This is the rotating top of a drone's outrunner motor. It joins the magnet-carrying steel ring to the shaft and the propeller, and has to let cooling air out.

Heights are from the steel ring's top face, on the shaft axis.
- Steel ring: bore 110 mm, glued on. The magnets inside it: top at -4 mm.
- Upper bearing: inner ring 20.4 mm across, top at 0.
- Fixed bearing tower: 40 mm across, top at 0. Windings: up to 95 mm across, top at -0.5 mm.
- Shaft: 14.99 mm, pressed in; its 19 mm head bears at +8.5 mm and ends at +10.5 mm.
- Propeller hub: seat at +9 mm, 26 mm centring bore, four M4 screws on a 29 mm square reaching 7.5 mm down. Two 12 mm bosses, 40 mm either side of the axis, reach 4.5 mm below the seat.

Worst case is 285 N of lift and 12.5 N m at 4,000 rpm. It works outdoors in spray. Make 2,400 a year.

Everything here runs true to one axis, so the bell is turned from 6061, then milled for holes and vents, and powder-coated. Its fits, threads and mating faces are masked, because a coat of 0.06 mm a side would already jam the pilot and the spigot.

The metal is where the load is. Under the propeller hub the bell is 8 mm thick, enough for the M4 threads, and stays 1 mm above the fixed tower. Beyond 52 mm diameter it thins to a 3 mm web, 6.5 mm above the windings. A 20 mm boss reaches down to the bearing's inner ring.

The 14.95 mm bore grips the shaft with 0.04 mm of interference. Lift doesn't rely on that grip, because the shaft's head bears in a counterbore. A 25.96 mm pilot centres the propeller.

A spigot, 109.94 mm across and 3 mm long, is glued into the steel ring. Twelve notches, 14 mm wide, cut through the rim and rise 2.5 mm above the ring, which leaves twelve air outlets. Two 12.5 mm holes clear the bosses.

The model, in FreeCAD:

```python
"""Motor bell. z runs up the shaft's axis, and the steel ring's top face lies at z = 84."""

import FreeCAD as App
import Part
from FreeCAD import Vector

MOTOR_D, MOTOR_TOP = 116, 93
SHAFT_D = 15
BEARING_W = 9
BEARING_ZS = (56, 75)
JOURNAL_D = SHAFT_D - 0.01
TOWER_TOP = BEARING_ZS[1] + BEARING_W
FLUX_BORE = 110
FLUX_TOP = 84
BELL_BOTTOM, BELL_PILOT_D, BELL_PILOT_TOP = 81, 26, 94.5
SHAFT_HEAD_D = 19
SHAFT_HEAD_Z = 92.5
BELL_OUTSIDE = [(FLUX_BORE - 0.7, BELL_BOTTOM), (FLUX_BORE - 0.06, BELL_BOTTOM + 0.3), (FLUX_BORE - 0.06, FLUX_TOP), (MOTOR_D, FLUX_TOP), (MOTOR_D, MOTOR_TOP - 1.5), (MOTOR_D - 3, MOTOR_TOP),
                (BELL_PILOT_D - 0.04, MOTOR_TOP), (BELL_PILOT_D - 0.04, BELL_PILOT_TOP - 0.3), (BELL_PILOT_D - 0.6, BELL_PILOT_TOP)]
BELL_INSIDE = [(JOURNAL_D - 0.04, BELL_BOTTOM), (JOURNAL_D - 0.04, SHAFT_HEAD_Z - 0.5), (SHAFT_D + 1, SHAFT_HEAD_Z), (SHAFT_HEAD_D + 0.4, SHAFT_HEAD_Z), (SHAFT_HEAD_D + 0.4, BELL_PILOT_TOP)]
BELL_ROOM_D = 105
BELL_STEPS = [(0, TOWER_TOP), (20, TOWER_TOP + 1), (52, 90)]  # inner diameter and ceiling of each step
VENTS, VENT_W, VENT_TOP = 12, 14, 86.5
BLADE_PIVOT = 40
HUB_SCREWS = [(x, y) for x in (-14.5, 14.5) for y in (-14.5, 14.5)]
BOLT_BOSS_HOLE = 12.5


def half_section(outside, inside):
    """Half the section of a round piece about z, from rising lists of (diameter, z)."""
    points = [Vector(d / 2, 0, z) for d, z in outside + inside[::-1]]
    return Part.Face(Part.makePolygon(points + points[:1]))


bell = half_section(BELL_OUTSIDE, BELL_INSIDE).revolve(Vector(0, 0, 0), Vector(0, 0, 1), 360)

for inner, ceiling in BELL_STEPS:
    step = Part.makeCylinder(BELL_ROOM_D / 2, ceiling - BELL_BOTTOM, Vector(0, 0, BELL_BOTTOM))
    if inner:
        step = step.cut(Part.makeCylinder(inner / 2, ceiling - BELL_BOTTOM, Vector(0, 0, BELL_BOTTOM)))
    bell = bell.cut(step).removeSplitter()

vent = Part.makeBox(12, VENT_W, VENT_TOP - BELL_BOTTOM, Vector(FLUX_BORE / 2 - 6, -VENT_W / 2, BELL_BOTTOM))
bell = bell.cut([vent.rotated(Vector(0, 0, 0), Vector(0, 0, 1), i * 360 / VENTS) for i in range(VENTS)])

holes = [Part.makeCylinder(2, MOTOR_TOP - BELL_BOTTOM, Vector(x, y, BELL_BOTTOM)) for x, y in HUB_SCREWS]
holes += [Part.makeCylinder(BOLT_BOSS_HOLE / 2, MOTOR_TOP - BELL_BOTTOM, Vector(0, y, BELL_BOTTOM))
          for y in (-BLADE_PIVOT, BLADE_PIVOT)]
bell = bell.cut(holes)

result = bell.removeSplitter()
Part.show(result)
```
